Design the track of an 18 mm snap-off knife. It guides the blade and takes the lock's load. Datum: rearmost lock position, centre line, inner floor; mm.

- Blade: 18 x 0.5, spine to the right, underside 1.3 up. From the fifth lock position, a score crosses the centre line 124 ahead. Back the blade just behind it, with at most 0.3 play.
- Carrier: 17.2 wide, top 1.85 up, with a 7.7 wide deck rising through the middle. Stop its 45° front bevel, slanted 14°, 113.6 ahead.
- Lock tooth: reaches 5.3 right, 3 wide at the tip, 6° flanks. Twelve positions, 8 apart.
- Button feet: slide 4.2 to 5.4 off centre, 2.85 up.
- Plastic handle: moulded round you as far as 102 ahead. The end cap's 30° joint crosses 23 behind.

Loads: 100 N lengthwise at one lock position, 135 N sideways from the spine at the nose. Damp hands. 500,000 a year.

The track must be slim, stiff and rust-resistant, so it is folded from 0.8 mm stainless 430 in a progressive die, with inside radii of one thickness.

It is 18.6 mm wide inside. Two lips leave 8 mm for the deck and step down 0.75 mm, to 0.15 mm above the blade. The blade then lies 1.3 to 1.8 mm up, against the wall's flat, which runs from 0.8 to 1.9 mm.

Only the right lip is notched: 3.6 mm at the mouth, 1.4 mm deep, with 6 degree flanks to match the tooth. About 0.67 x 0.8 mm of flank carries 100 N, so 190 MPa, below the steel's yield of about 300.

At the nose the floor rises 1.25 mm into an anvil. That leaves the blade 0.2 mm of play, and the anvil's 45 degree rear flank stops the carrier.

Three 3 mm holes let the handle's plastic key in. They lie near the cap's joint, so that shrinkage moves the joint little.

The part in FreeCAD (millimetres):

```python
"""Channel. x runs right, y ahead and z up; the brief's datum lies at y = 50, z = -1.35, as z = 0 is halfway up the inside."""

import FreeCAD as App
import Part
from FreeCAD import Vector
from math import radians, sqrt, tan

SLANT = 30  # of the scores, the blade's ends and the cap's joint
RISE = tan(radians(SLANT))
PITCH = 8
SHEET, BEND_R, TRACK_W, LIP_GAP = 0.8, 0.8, 18.6, 8
TRACK_H, STEP, STEP_ANGLE = 2.7, 0.75, 30
STEP_X = 7.3
FOOT_X = STEP_X - STEP / tan(radians(STEP_ANGLE))
ROOF_Z = TRACK_H / 2
FLAT_X = TRACK_W / 2 - BEND_R
LIP_Z, TOP_Z = ROOF_Z - STEP, ROOF_Z + SHEET
CHANNEL_Y = 28.5  # rear end, clear of the cap
NOSE = [(FLAT_X, 168.8), (7.5, 170.4), (-3.5, 173.2), (-FLAT_X, 169.5)]  # the walls run straight to this end, without taper
NOSE_LIP_X, NOSE_LIP_Y = -5.4, 154  # the left lip is cut back along the nose
HOME_Y, NOTCHES = 50, 12  # the lock's rest position
NOTCH_L, NOTCH_DEPTH, NOTCH_R, FLANK = 3.6, 1.4, 0.4, 6
ANVIL_AT, ANVIL_TURN = (0.8, 167.4), -14
ANVIL_L, ANVIL_W, ANVIL_R, ANVIL_H = 11, 5.4, 2, 1.25  # the raised floor of the nose ends clear of the bends; its rear flank stops the carrier
KEY_D, KEYS = 3, [(-5.4, y) for y in (38, 46, 54)]  # the plastic handle keys into these holes and shrinks toward them, so they lie near the cap's joint


def prism(points, path):
    return Part.Face(Part.makePolygon(points + points[:1])).extrude(path)


def edges_along(shape, axis):
    return [e for e in shape.Edges if isinstance(e.Curve, Part.Line) and abs(e.Curve.Direction.dot(axis)) > 0.9999]


def track(grow=0):
    """The inside of the channel along the whole knife, or with grow its outside."""
    side, roof = TRACK_W / 2 + grow, ROOF_Z + grow
    shift = grow * tan(radians(STEP_ANGLE / 2))
    half = [(side, -roof), (side, roof), (STEP_X - shift, roof), (FOOT_X - shift, LIP_Z + grow)]
    middle = (STEP_X + FOOT_X) / 2  # between the step's two bends
    outline = half + [(-x, z) for x, z in half[::-1]]
    body = prism([Vector(x, 0, z) for x, z in outline], Vector(0, 190, 0))
    feet = [e for e in edges_along(body, Vector(0, 1, 0)) if abs(e.CenterOfMass.x) < middle]
    body = body.makeFillet(BEND_R + SHEET - grow, feet)
    bends = [e for e in edges_along(body, Vector(0, 1, 0)) if abs(e.CenterOfMass.x) > middle]
    return body.makeFillet(BEND_R + grow, bends)


def keys():
    return [Part.makeCylinder(KEY_D / 2, 2 * SHEET, Vector(x, y, -ROOF_Z - 2 * SHEET)) for x, y in KEYS]


def channel_plan():
    """The floor's outline; the bends and walls end square."""
    right, left = CHANNEL_Y + FLAT_X * RISE, CHANNEL_Y - FLAT_X * RISE
    return [(-12, left), (-FLAT_X, left), (FLAT_X, right), (12, right), (12, NOSE[0][1]), *NOSE, (-12, NOSE[-1][1])]


def lip_gap():
    """What is open between the lips: the notched edge, the lead-in for the lock, and the lips' front ends."""
    x, deep = LIP_GAP / 2, LIP_GAP / 2 + NOTCH_DEPTH
    mouth, bottom = NOTCH_L / 2, NOTCH_L / 2 - NOTCH_DEPTH * tan(radians(FLANK))
    teeth = [(u, HOME_Y + k * PITCH + v) for k in range(NOTCHES) for u, v in ((x, -mouth), (deep, -bottom), (deep, bottom), (x, mouth))]
    right = NOSE[0][1]
    return [(-x, 20), (deep + 0.1, 20), (deep + 0.1, CHANNEL_Y + 3.5), (x, CHANNEL_Y + 8), *teeth, (x, right - 1.5), (deep, right), (FLAT_X, right), (FLAT_X, 180),
            (NOSE_LIP_X, 180), (NOSE_LIP_X, NOSE_LIP_Y), (-x, NOSE_LIP_Y - 1.2)]


def anvil_outline(grow, z):
    """A rectangle with rounded corners."""
    x, y, r = ANVIL_L / 2 + grow, ANVIL_W / 2 + grow, ANVIL_R + grow
    a, b = x - r, y - r  # centres of the corners
    c, d = a + r * sqrt(0.5), b + r * sqrt(0.5)  # middles of their arcs
    curves = [
        Part.LineSegment(Vector(-a, -y, z), Vector(a, -y, z)),
        Part.Arc(Vector(a, -y, z), Vector(c, -d, z), Vector(x, -b, z)),
        Part.LineSegment(Vector(x, -b, z), Vector(x, b, z)),
        Part.Arc(Vector(x, b, z), Vector(c, d, z), Vector(a, y, z)),
        Part.LineSegment(Vector(a, y, z), Vector(-a, y, z)),
        Part.Arc(Vector(-a, y, z), Vector(-c, d, z), Vector(-x, b, z)),
        Part.LineSegment(Vector(-x, b, z), Vector(-x, -b, z)),
        Part.Arc(Vector(-x, -b, z), Vector(-c, -d, z), Vector(-a, -y, z)),
    ]
    return Part.Wire([curve.toShape() for curve in curves])


def anvil(z):
    """The raised floor of the nose: it backs the blade at the score, and stops the carrier."""
    body = Part.makeLoft([anvil_outline(ANVIL_H, 0), anvil_outline(0, ANVIL_H)], True, True)
    body.Placement = App.Placement(Vector(*ANVIL_AT, z), App.Rotation(Vector(0, 0, 1), ANVIL_TURN))
    return body


def make_channel():
    plan = prism([Vector(x, y, -6) for x, y in channel_plan()], Vector(0, 0, 12))
    gap = prism([Vector(x, y, 0) for x, y in lip_gap()], Vector(0, 0, 3))
    corners = [e for e in edges_along(gap, Vector(0, 0, 1)) if HOME_Y - PITCH < e.CenterOfMass.y < NOSE_LIP_Y + 1]
    gap = gap.makeFillet(NOTCH_R, corners)
    channel = track(SHEET).cut(track()).common(plan).cut(gap)
    channel = channel.fuse(anvil(-ROOF_Z)).removeSplitter()
    channel = channel.cut(anvil(-TOP_Z))
    for key in keys():
        channel = channel.cut(key)
    return channel.removeSplitter()


result = make_channel()
Part.show(result)
```
